Design the piece from which a belt-drive motor hangs, and by which the belt is tightened.

Datum: the motor's axis at its front face, x toward the driven pulley, z out of the motor.

- Motor face: 32 mm in diameter, pilot 16 mm and 2 high, four M3 threads on a 26 mm circle at 45 degrees, 6 mm deep.
- Your piece rests on a fixed cross bar at z = 0 and slides 1 mm in all along x. Two M3 screws lock it from above, into threads at x = 13.7, y = ±19.
- Side plates stand at y = ±23 and should guide it.
- The motor's pulley starts at z = 5. The belt's outer edge passes y = ±15.5 beside the locking screws.

The motor weighs 0.4 kg, and the belt pulls with 48 N at peak besides its tension. Quantity: five a year.

The pulley leaves 5 mm above the motor's face, so the plate is 4 mm thick and clears it by 1. I mill it from 6061-T6, with pilot bore, holes, slots and outline in one set-up, which keeps the shaft midway between the side plates.

A 35 mm disc covers the motor's face. Its 16 mm bore takes the pilot, and four countersunk M3 x 8 screws enter the motor by 4 mm.

In front of the disc a bar, 13 mm wide and 45.8 long, fills the room between the side plates with 0.1 mm each side. They keep the plate square while it slides.

Each end of the bar has a slot for a locking screw, 3.4 mm wide with 1 mm of travel. At y = 19 a 2.5 mm key passes the belt by about 2 mm, so the belt is tightened and locked with the pulley in place.

The part in FreeCAD (millimetres):

```python
"""Motor plate. The motor hangs from it. It slides between the side plates to tighten the belt, and is locked from above, beside the belt.

Here the motor's axis stands at x = -26.7, y = 0, and its front face at z = 0."""

import math
import FreeCAD as App
import Part
from FreeCAD import Vector

LEAD_IN = 0.4  # chamfer on bores and shaft ends
CLEAR = {2: 2.4, 2.5: 2.9, 3: 3.4, 4: 4.5, 5: 5.5, 6: 6.6}
SUNK_HEAD = 2.24  # ISO 10642: head diameter over thread diameter
SCREW_X = 10
PLATE_GAP = 46
UPPER_MOUNT_X = -13
CROSS_BLEND = 3.2
MOTOR_PILOT_D = 16
MOTOR_PCD = 26
MOUNT_PLAY = 0.2
BELT_TAKE_UP = 1
MOTOR_PLATE_D, MOTOR_PLATE_T, MOTOR_PLATE_BAR, TENSION_SCREW_Y = 35, 4, 13, 19
BELT_CENTRES = 36.7
MOTOR_X = SCREW_X - BELT_CENTRES


def turned(point, angle):
    """A point turned anticlockwise about the origin, by an angle in degrees."""
    c, s = math.cos(math.radians(angle)), math.sin(math.radians(angle))
    return point[0] * c - point[1] * s, point[0] * s + point[1] * c


UP = Vector(0, 0, 1)
DOWN = Vector(0, 0, -1)
SIDES = (-1, 1)


def prism(curves, height):
    """A solid standing on z = 0, from the curves of its outline in order."""
    wire = Part.Wire([c.toShape() for c in curves])
    return Part.Face(wire).extrude(Vector(0, 0, height))


def bore(shape, places, out, d, depth, lead):
    """Through holes with a lead-in, from a face whose normal is out."""
    for place in places:
        shape = shape.cut(Part.makeCylinder(d / 2, depth, place, -out))
        shape = shape.cut(Part.makeCone(d / 2 + lead, d / 2, lead, place, -out))
    return shape


def countersunk(shape, places, out, d, depth):
    return bore(shape, places, out, CLEAR[d], depth, (SUNK_HEAD * d - CLEAR[d]) / 2)


def four_on(pcd):
    return [turned((pcd / 2, 0), 45 + 90 * k) for k in range(4)]


def outline():
    """The bar across the round plate, with blends where they meet."""
    r = MOTOR_PLATE_D / 2
    left = UPPER_MOUNT_X - MOTOR_PLATE_BAR / 2
    right = UPPER_MOUNT_X + MOTOR_PLATE_BAR / 2
    end = (PLATE_GAP - MOUNT_PLAY) / 2

    # centre of the blend, which touches the bar's side and the round
    bx = left - CROSS_BLEND
    by = math.sqrt((r + CROSS_BLEND) ** 2 - (bx - MOTOR_X) ** 2)
    angle = math.atan2(by, bx - MOTOR_X)
    tx, ty = MOTOR_X + r * math.cos(angle), r * math.sin(angle)
    middle = (angle - math.pi) / 2
    mx, my = bx + CROSS_BLEND * math.cos(middle), by + CROSS_BLEND * math.sin(middle)

    return [
        Part.LineSegment(Vector(right, -end, 0), Vector(right, end, 0)),
        Part.LineSegment(Vector(right, end, 0), Vector(left, end, 0)),
        Part.LineSegment(Vector(left, end, 0), Vector(left, by, 0)),
        Part.Arc(Vector(left, by, 0), Vector(mx, my, 0), Vector(tx, ty, 0)),
        Part.Arc(Vector(tx, ty, 0), Vector(MOTOR_X - r, 0, 0), Vector(tx, -ty, 0)),
        Part.Arc(Vector(tx, -ty, 0), Vector(mx, -my, 0), Vector(left, -by, 0)),
        Part.LineSegment(Vector(left, -by, 0), Vector(left, -end, 0)),
        Part.LineSegment(Vector(left, -end, 0), Vector(right, -end, 0)),
    ]


def slot(x, y, travel, d):
    """Outline of a slot along x."""
    h, r = travel / 2, d / 2
    return [
        Part.LineSegment(Vector(x - h, y - r, 0), Vector(x + h, y - r, 0)),
        Part.Arc(Vector(x + h, y - r, 0), Vector(x + h + r, y, 0), Vector(x + h, y + r, 0)),
        Part.LineSegment(Vector(x + h, y + r, 0), Vector(x - h, y + r, 0)),
        Part.Arc(Vector(x - h, y + r, 0), Vector(x - h - r, y, 0), Vector(x - h, y - r, 0)),
    ]


TENSION_SCREWS = [(UPPER_MOUNT_X, s * TENSION_SCREW_Y) for s in SIDES]

plate = prism(outline(), MOTOR_PLATE_T)
for x, y in TENSION_SCREWS:
    plate = plate.cut(prism(slot(x, y, BELT_TAKE_UP, CLEAR[3]), MOTOR_PLATE_T))
plate = bore(plate, [Vector(MOTOR_X, 0, 0)], DOWN, MOTOR_PILOT_D, MOTOR_PLATE_T, LEAD_IN)
plate = countersunk(plate, [Vector(MOTOR_X + x, y, MOTOR_PLATE_T) for x, y in four_on(MOTOR_PCD)], UP, 3, MOTOR_PLATE_T)

result = plate
Part.show(result)
```
